Neighbouring coils in a 200 V motor may belong to different phases. An insulator on each long side of every coil must part them, and also shut the wire off from the iron.

Datum: root of the tooth; z outwards along it, x across from its middle, y along the stack.

- Coil former: inner flange, outer face at z = 0, edge at x = 6.0, 54.8 mm long; outer flange, outer face at z = 9.65, edge at x = 8.4, 59 mm long
- Middle of the slot: a plane leaning out at 15°, at x = 6.35 for z = 0; the next coil's insulator lies beyond it
- Iron: 46 mm long; yoke at z = 10; at the root it falls away, 0.3 mm below z = 0 at x = 4.3
- On the flanges' outer faces, keep outside x = 4.1 (inner) and x = 5.3 (outer)
- Fitted after winding; must stay put while the coil is pushed on
- Winding 125 °C, class F
- 240,000 a year

There is about 0.35 mm between a flange's edge and the middle of the slot, so only a thin film fits. I use 0.2 mm PET film, in a class F laminate with aramid paper. Each coil brings its own, so two layers lie between phases.

A flat strip would leave a path round the flange edges to the iron. This one is folded round both flanges. The inner flap laps its flange by 1.7 mm and the outer one by 2.9 mm, which lengthens the way from wire to iron. The flaps stop at x = 4.3 and 5.5, clear of the raised parts, and the outer one stays 0.15 mm below the yoke.

The length is 58 mm, so the film stands 6 mm past the iron at each end.

It is cut flat on a steel-rule die, a cheap tool for a plain outline. Its adhesive back holds it on the coil while the flaps are folded, and afterwards as the coil is pushed home.

The part in build123d (millimetres):

```python
"""Phase separator. Self-adhesive film, stuck flat on one side of a coil and then folded round both flanges: it shuts the wire off from its neighbour and from the iron."""

from math import cos, radians, tan
from build123d import *

SHEET = 0.5
SHEETS = 92
TEETH = 12
STACK, HALF_SLOT = SHEET * SHEETS, 180 / TEETH
TOOTH_ROOT = 23.7
YOKE_IN = 33.7
BOBBIN_H = YOKE_IN - TOOTH_ROOT - 0.1
FILM_T, FILM_R, FILM_PLAY, FILM_L = 0.2, 0.2, 0.05, STACK + 12
INNER_FLAP_X = 4.3
OUTER_FLAP_X = 5.5
FLANGE_TOP = BOBBIN_H - FILM_T - FILM_PLAY


def lean(height, angle):
    return height * tan(radians(angle))


def slot_half(height, clear=3 * FILM_PLAY + FILM_T):
    """From a tooth's middle to a line that stands clear of the slot's middle, at a height above the root; unless given, just inside the film."""
    return lean(TOOTH_ROOT + height, HALF_SLOT) - clear / cos(radians(HALF_SLOT))


def film_line():
    """(x, z) of the film's middle, in its bobbin's frame: inner flap, web, outer flap."""
    low, high, clear = -FILM_T / 2, FLANGE_TOP + FILM_T / 2, 2 * FILM_PLAY + FILM_T / 2
    return [(INNER_FLAP_X, low), (slot_half(low, clear), low), (slot_half(high, clear), high), (OUTER_FLAP_X, high)]


with BuildPart() as separator:
    with BuildSketch(Plane.XZ):
        with BuildLine():
            FilletPolyline(*film_line(), radius=FILM_R + FILM_T / 2)
        trace(line_width=FILM_T)
    extrude(amount=FILM_L / 2, both=True)

result = separator.part
```
